Design the base that ties a variable capacitor's two upright end plates to a radio chassis. Heights run from the chassis, lengths from the front plate's outer face.

- **Plates:** 85 mm wide, outer faces 142 mm apart, bottom edges 4 mm up. Each has two 4.5 mm holes for M4 screws, 9 mm up and 60 mm apart, evenly about the centreline. The 7 mm screw heads go on the outer side.
- **Chassis:** four 5 mm square holes, at 30 and 118 mm, 64 mm apart across the centreline.
- **Load:** 1.7 kg of capacitor and plates. A heavy hand on the shaft gives 2.5 N m about its axis; design for 3 N m, all through the front plate.
- **Earth:** 12 A rms passes between front plate and chassis.
- **Room:** 95 mm across the shaft.

Cabinet air is -40 to +80 °C. We need 500 a year.

Two upright plates on a flat chassis suit a shallow channel. At 500 a year I laser cut it from 2 mm aluminium 5052-H32, square holes included, and bend up two lips. It stays bare, because its faces carry the earth current.

The lips stand outside the plates, 142 mm apart inside and 14 mm high. Sheet and inside bend radius are 2 mm each, so the bend ends 4 mm up, where the plates begin. The screw heads start 5.5 mm up, on flat metal.

The thickness follows from the torque. 3 N m on screws 60 mm apart is 50 N at each, up on one side. That side bends about its chassis hole, 31 mm from the lip's middle: 50 × 31 = 1550 N mm. Half the width less the hole gives 37.5 × 2² / 6 = 25 mm³, so 62 MPa, against a yield near 190 MPa. A 1 mm sheet would see about 244 MPa.

CAD program (OpenSCAD, mm):

```openscad
// Base. A shallow channel; its inner face is Z = 0, 2 mm above the chassis.
// X = 0 is mid-length, 71 mm behind the front plate's outer face.
// BASE_Y and JOINT_Y are depths below the shaft's axis.

$fn = 96;

WIDTH = 85;
REAR_T = 10;
REAR_X = 132;
BASE_Y = 112;
BASE_T = 2;
BASE_BEND = 2;
BASE_LIP = 14;
BASE_L = REAR_X + REAR_T;
JOINT_Y = 105;
JOINT_PITCH = 60;
JOINT_HOLES = [[JOINT_Y, -JOINT_PITCH / 2], [JOINT_Y, JOINT_PITCH / 2]];
SQUARE = 5;
SQUARE_PITCH = [88, 64];
SQUARE_SHIFT = 3;
M4_CLEAR = 4.5;
eps = 0.01;

module rounded_rectangle(length, height, r) {
    offset(r = r)
        square([length - 2 * r, height - 2 * r], center = true);
}

module channel_profile() {
    difference() {
        translate([0, BASE_LIP])
            difference() {
                rounded_rectangle(BASE_L + 2 * BASE_T, 2 * (BASE_LIP + BASE_T), BASE_BEND + BASE_T);
                rounded_rectangle(BASE_L, 2 * BASE_LIP, BASE_BEND);
            }
        // open the top at the lip
        translate([-BASE_L, BASE_LIP])
            square([2 * BASE_L, 2 * (BASE_LIP + BASE_T)]);
    }
}

module base() {
    difference() {
        rotate([90, 0, 0])
            linear_extrude(height = WIDTH, center = true)
                channel_profile();

        // square holes in the floor
        for (x = [-1, 1], y = [-1, 1])
            translate([SQUARE_SHIFT + x * SQUARE_PITCH[0] / 2, y * SQUARE_PITCH[1] / 2, 0])
                cube([SQUARE, SQUARE, 2 * BASE_T + 2 * eps], center = true);

        // joint holes through both lips
        for (hole = JOINT_HOLES)
            translate([0, hole[1], BASE_Y - hole[0]])
                rotate([0, 90, 0])
                    cylinder(h = BASE_L + 4 * BASE_T, r = M4_CLEAR / 2, center = true);
    }
}

base();
```
